A small mirror in an alignment camera decides whether the image of a package's solder balls falls exactly over the pads. It must be tilted by tiny amounts and then stay put. This part backs the mirror. Needed: 200 a year.

From the mirror's middle:

- Mirror: glass, 36 x 40 x 2 mm, 7 g, bonded on.
- Behind it, 5 mm of space up to a fixed wall, in a pocket 37 mm wide and 43 mm high.
- Three M3 set screws come through that wall and push at 13 mm left and right, 8 mm down, and in the middle, 15 mm up.
- One M3 screw through the wall's middle pulls against them. It reaches 4 mm out of the wall.
- The image must be set within 0.1 mm; the light runs about 60 mm from mirror to object, 40 mm of it through a glass cube that stands 1 mm in front of the mirror.
- Dark surroundings, no reflections.

Three pushing points and one pull in their midst fix a plane without play, so the plate only has to be stiff and flat. Glass alone would crack under the screw tips. I mill it from 6061, 4 mm thick, and anodise it black.

That thickness leaves 1 mm to the wall, which is the room for tilting, and gives the pulling screw 3 mm of thread. The hole is tapped right through.

At 34 x 38 mm the plate stays 1 mm inside the mirror's edge all round. The glass can then be bonded by eye, and the plate never touches the pocket. The corners have 2 mm radii.

It can be set finely enough. The points lie 23 mm apart in height, so one turn of 0.5 mm tilts the mirror by 0.022 rad. The light spreads less in glass, so the cube's 40 mm count as 40 / 1.5 = 27 mm, and the lever is 20 + 27 = 47 mm. An image shift of 0.1 mm takes 0.1 / (2 x 47) = 0.0011 rad, which is about 18° of the screw.

The part in CadQuery (millimetres):

```python
"""Mirror plate. The origin lies 22 mm in front of the mirror's middle, toward +y; z points up."""

import cadquery as cq

CUBE = 40
MIRROR_W, MIRROR_T, MIRROR_GAP = 36, 2, 1  # the mirror's width and thickness, and its gap to the glass cube
MIRROR_Y = -CUBE / 2 - MIRROR_GAP
MIRROR_PLATE_Y = (MIRROR_Y - MIRROR_T - 4, MIRROR_Y - MIRROR_T)
MIRROR_SCREW = 3  # draws the mirror plate against the three set screws

result = (
    cq.Workplane("XZ", origin=(0, MIRROR_PLATE_Y[1], 0))
    .rect(MIRROR_W - 2, CUBE - 2)
    .extrude(MIRROR_PLATE_Y[1] - MIRROR_PLATE_Y[0])
    .edges("|Y")
    .fillet(2)
    .faces("<Y")
    .workplane()
    .hole(MIRROR_SCREW)
)
```
